The rear end of a soft-serve freezing barrel, 96 mm bore and 102 mm outside, must be closed and joined to a worm reducer so that the stirrer, barrel and reducer share one axis. Measured from the barrel's rear end, the reducer's flange face lies 10 mm behind; the flange is 160 mm across, with a 110 mm pilot recess 4 mm deep and four M8 threads on a 130 mm circle, and a bush for the stirrer, 23 mm outside and 15 mm long, starts 3 mm inside the barrel; in front of that it has a flange, 30 mm across and 1.5 mm thick, on which the stirrer's seal presses. The joint sees 32 N m of drive torque and 2 bar of mix, is washed daily, and is needed 200 times a year.

Three fits have to share one axis, so they are all turned on one piece:
- a 95.9 mm spigot, 3 mm long, enters the barrel
- a 23 mm bore holds the bush
- a 109.96 mm spigot, also 3 mm long, enters the reducer's pilot

Between the spigots lies a 160 mm disc, 10 mm thick, which fills the gap to the flange. With both spigots the bore is 16 mm long and supports the whole bush.

Four 9 mm holes take the M8 screws. Heads of 13 mm clear the barrel's outside by 65 − 6.5 − 51 = 7.5 mm. The torque puts at most 32/(4 × 0.065) = 123 N across each screw. Mix pressure pushes with 0.2 × π × 48² = 1.45 kN, which the weld to the barrel takes.

Stainless 304 suits food and can be welded to a stainless barrel. Unwelded, the front spigot leaves a gap of (96 − 95.9)/2 = 0.05 mm all round, 3 mm deep, where mix would spoil out of reach of the daily wash. So the plate is joined to the barrel by an unbroken TIG weld on the inside, round the spigot's front edge, polished smooth. A long torch reaches it from the barrel's open front, 297 mm away, and the bush goes in afterwards. With 1 mm of throat left after polishing, the weld carries the mix pressure at 1450/(π × 96 × 1) = 4.8 N/mm². The plate is turned from a slice of bar in two chuckings, then drilled.

CAD program (FreeCAD, mm):

```python
"""End plate. Its spigot in the barrel, the beater's rear bush and the reducer's pilot share one axis."""

import math
import FreeCAD as App
import Part
from FreeCAD import Vector

Z = Vector(0, 0, 1)
CLEAR = {3: 3.4, 4: 4.5, 5: 5.5, 6: 6.6, 8: 9}  # ISO 273 medium
END_T = 10
BARREL_D = 102
BARREL_WALL = 3
BORE_R = BARREL_D / 2 - BARREL_WALL
END_D, END_PILOT, END_CIRCLE, END_SPIGOT = 160, 110, 130, 3  # the size 050 reducer's output flange
REAR_BUSH_D = 23


def polar(radius, degrees):
    return radius * math.cos(math.radians(degrees)), radius * math.sin(math.radians(degrees))


def turned(profile):
    """A body of revolution about z from its (radius, z) corners."""
    points = [Vector(r, 0, z) for r, z in profile]
    return Part.Face(Part.makePolygon(points + points[:1])).revolve(Vector(0, 0, 0), Z, 360)


END_BOLTS = [polar(END_CIRCLE / 2, a) for a in (45, 135, 225, 315)]
END_FRONT_SIDE = [(BORE_R - 0.55, -END_SPIGOT), (BORE_R - 0.05, 0.5 - END_SPIGOT), (BORE_R - 0.05, 0)]  # the front edge is TIG welded to the barrel all round, and polished
END_REAR_SIDE = [(END_PILOT / 2 - 0.82, END_T + END_SPIGOT), (END_PILOT / 2 - 0.02, END_T + END_SPIGOT - 0.8), (END_PILOT / 2 - 0.02, END_T)]
END_BORE = [(REAR_BUSH_D / 2 + 0.8, -END_SPIGOT), (REAR_BUSH_D / 2, 0.8 - END_SPIGOT), (REAR_BUSH_D / 2, END_T + END_SPIGOT)]

plate = turned([*END_FRONT_SIDE, (END_D / 2, 0), (END_D / 2, END_T), *END_REAR_SIDE[::-1], *END_BORE[::-1]])
plate = plate.cut([Part.makeCylinder(CLEAR[8] / 2, END_T, Vector(x, y, 0), Z) for x, y in END_BOLTS])

result = plate
Part.show(result)
```
